Beginners fly toy quadcopters into walls, and this bumper keeps one 45 mm propeller off the wall while the motors push with up to 0.53 N; it goes on and off the motor's pod by hand, from below. With the ground on the motor's axis as datum, the pod narrows from 4.17 mm radius at z 15.8 to 4.13 mm at z 11.6 and has a pip on either side, 4.34 mm out at z 11.0. A 3.6 mm wide beam leaves it on the inner side above z 14.3, a 3.5 mm wide duct for the motor's leads reaches 5.5 mm out under the beam and runs down to z 7.7, a strap 4.7 mm wide reaches 5.6 mm out on the outer side above z 15.1, and the blades sweep between z 28.6 and 32.3. The yearly need is 400,000.

Something that is clipped on by children and hits walls should bend rather than crack, so it is moulded in PP.

The collar is an open ring 1.1 mm thick, with a bore 0.11 mm tighter in radius than the pod. Once fitted, that costs 0.55 × 0.11 / 4.6² = 0.3 % strain. It sits above the pips, which hold it if the grip relaxes. Its 3.8 mm gap runs the full height, straddles the beam and the duct and keeps it from turning, and a dip in the rim clears the strap.

Two struts, 1.9 × 1.4 mm, pass under the blades at ±40° and rise outside them, at least 5.8 mm away. They carry a crescent over 96° on the outer side, 30.5 to 34 mm from the axis at its middle. If the 0.53 N lands beside one strut, that strut sees 0.53 N × 17.5 mm over 0.54 mm³, or 17 MPa. Fast knocks will bend it much further and need a test.

The model, in OpenSCAD:

```openscad
// Guard.

$fn = 96;

SLIGHT_DRAFT = 0.6;
SHUT_OFF = 4;  // the angle at which a mould's steel shuts on steel
ARM_SEAM_Z = 18.4;
BEAM_W = 3.6;
POD_R = 4.2;
LOOP_X = 4.6;
LOOP_W = 4.7;
LOOP_T = 1.0;
LOOP_Z0 = 15.1;
COLLAR_Z0 = 11.6;
COLLAR_Z1 = 15.8;
COLLAR_T = 1.1;
COLLAR_GRIP = 0.11;
STRUT_ANGLE = 40;
STRUT_W = 1.9;
STRUT_T = 1.4;
STRUT_BEND = 8.0;
STRUT = [[4.4, 15.0], [25.2, 20.9], [31.2, 32.4]];  // radius and height of root, knee and top
BOW_Z0 = 31.9;
BOW_T = 1.2;
BOW_ANGLE = 48;
BOW_TIP_R = 31.2;
BOW_TIP_W = 1.7;
BOW_IN_R = 30.5;
BOW_OUT_R = 34.0;
BOW_CORNER = 0.6;
BOW_FILLET = 0.35;
eps = 0.01;

function polar(radius, angle) = radius * [cos(angle), sin(angle)];

// How far a drafted wall leans over that height.
function lean(height, draft) = height * tan(draft);

// A block that has its full size at z0 and tapers down to z1.
module block(x0, x1, y0, y1, z0, z1, draft) {
    size = [x1 - x0, y1 - y0];
    inset = 2 * lean(z0 - z1, draft);
    translate([(x0 + x1) / 2, (y0 + y1) / 2, z0])
        mirror([0, 0, 1])
            linear_extrude(height = z0 - z1, scale = [1 - inset / size.x, 1 - inset / size.y])
                square(size, center = true);
}

// A cylinder about z that has its full radius at z0 and tapers down to z1.
module drum(radius, z0, z1, draft) {
    translate([0, 0, z1])
        cylinder(h = z0 - z1, r1 = radius - lean(z0 - z1, draft), r2 = radius);
}

// A solid through a stack of rings, each counterclockwise seen from the last one's side.
module skin(rings) {
    n = len(rings[0]);
    last = len(rings) - 1;
    polyhedron(
        points = [for (ring = rings) each ring],
        faces = [
            [for (i = [0 : n - 1]) i],
            [for (i = [n - 1 : -1 : 0]) last * n + i],
            for (j = [0 : last - 1], i = [0 : n - 1])
                let (k = (i + 1) % n)
                [j * n + i, (j + 1) * n + i, (j + 1) * n + k, j * n + k]
        ],
        convexity = 6
    );
}

// The lower pod's radius at that height.
function pod_radius(z) = POD_R - lean(ARM_SEAM_Z - z, SLIGHT_DRAFT);

// Centre, on the x axis, of the arc through both tips and the apex.
function bow_centre(tip_r, apex) =
    (apex * apex - tip_r * tip_r) / (2 * (apex - tip_r * cos(BOW_ANGLE)));

// Centre of a tip's rounding, at a given distance from the arc's centre.
function corner_centre(cx, distance) =
    polar(cx * cos(BOW_ANGLE) + sqrt(pow(distance, 2) - pow(BOW_CORNER - cx * sin(BOW_ANGLE), 2)), BOW_ANGLE)
    + polar(BOW_CORNER, BOW_ANGLE - 90);

out_x = bow_centre(BOW_TIP_R + BOW_TIP_W / 2, BOW_OUT_R);
in_x = bow_centre(BOW_TIP_R - BOW_TIP_W / 2, BOW_IN_R);
out_r = BOW_OUT_R - out_x;
in_r = BOW_IN_R - in_x;
out_corner = corner_centre(out_x, out_r - BOW_CORNER);
in_corner = corner_centre(in_x, in_r + BOW_CORNER);
out_angle = atan2(out_corner.y, out_corner.x - out_x);
in_angle = atan2(in_corner.y, in_corner.x - in_x);

// Arcs of the outline: centre, radius (negative if hollow), outward directions at
// its ends, number of steps, and how many points to leave out at each end.
BOW_ARCS = [
    [[out_x, 0], out_r, -out_angle, out_angle, 120, 1],
    [out_corner, BOW_CORNER, out_angle, BOW_ANGLE + 90, 16, 0],
    [in_corner, BOW_CORNER, BOW_ANGLE + 90, 180 + in_angle, 16, 0],
    [[in_x, 0], -in_r, 180 + in_angle, 180 - in_angle, 120, 1],
    [[in_corner.x, -in_corner.y], BOW_CORNER, 180 - in_angle, 270 - BOW_ANGLE, 16, 0],
    [[out_corner.x, -out_corner.y], BOW_CORNER, 270 - BOW_ANGLE, 360 - out_angle, 16, 0]
];

// The guard's crescent in plan, with round tips, drawn in by inset at height z.
function bow_outline(inset, z) = [
    for (arc = BOW_ARCS, i = [arc[5] : arc[4] - arc[5]])
        let (p = arc[0] + polar(arc[1] - inset, arc[2] + (arc[3] - arc[2]) * i / arc[4]))
        [p.x, p.y, z]
];

module bow() {
    steps = 12;
    skin([
        bow_outline(0, BOW_Z0),
        for (i = [0 : steps])
            let (a = 90 * i / steps)
            bow_outline(BOW_FILLET * (1 - cos(a)), BOW_Z0 + BOW_T - BOW_FILLET * (1 - sin(a)))
    ]);
}

// The dip in the collar's rim that takes the root of the pod's loop.
module collar_dip() {
    block(0, LOOP_X + LOOP_T + 0.3, -LOOP_W / 2 - 0.2, LOOP_W / 2 + 0.2, COLLAR_Z1 + 0.5, LOOP_Z0, SHUT_OFF);
}

module strut() {
    w = STRUT_W / 2;
    t = STRUT_T / 2;
    crown = 0.2;
    crown_r = (t * t + crown * crown) / (2 * crown);
    crown_angle = asin(t / crown_r);
    section = [
        for (s = [1, -1], i = [-8 : 8])
            let (a = crown_angle * i / 8)
            s * [w - crown_r + crown_r * cos(a), crown_r * sin(a)]
    ];

    lower = STRUT[1] - STRUT[0];
    upper = STRUT[2] - STRUT[1];
    a0 = atan2(lower.y, lower.x);
    a1 = atan2(upper.y, upper.x);
    bend = STRUT[1] + polar(STRUT_BEND / cos((a1 - a0) / 2), (a0 + a1) / 2 + 90);
    steps = 32;
    // points of the path, with its slope there
    path = [
        [STRUT[0], a0],
        for (i = [0 : steps])
            let (a = a0 + (a1 - a0) * i / steps)
            [bend + polar(STRUT_BEND, a - 90), a],
        [STRUT[2], a1]
    ];

    skin([
        for (station = path) [
            for (q = section)
                let (p = station[0] + polar(q.y, station[1] + 90))
                [p.x, q.x, p.y]
        ]
    ]);
}

module guard() {
    bore = pod_radius(COLLAR_Z1) - COLLAR_GRIP;
    difference() {
        union() {
            bow();
            for (angle = [-STRUT_ANGLE, STRUT_ANGLE])
                rotate([0, 0, angle])
                    strut();
            // The collar is a spring clip round the pod, between the loop's root and the pips; its gap takes the duct and the beam, which keep it from turning
            drum(bore + COLLAR_T, COLLAR_Z1, COLLAR_Z0, SLIGHT_DRAFT);
        }
        drum(bore, COLLAR_Z1 + eps, COLLAR_Z0 - eps, SLIGHT_DRAFT);
        translate([0, 0, COLLAR_Z1 - 0.4])
            cylinder(h = 0.4 + eps, r1 = bore - 0.1, r2 = bore + 0.25 + eps);
        block(-2 * POD_R, 0, -BEAM_W / 2 - 0.1, BEAM_W / 2 + 0.1, COLLAR_Z1 + eps, COLLAR_Z0 - eps, SLIGHT_DRAFT);
        collar_dip();
    }
}

guard();
```
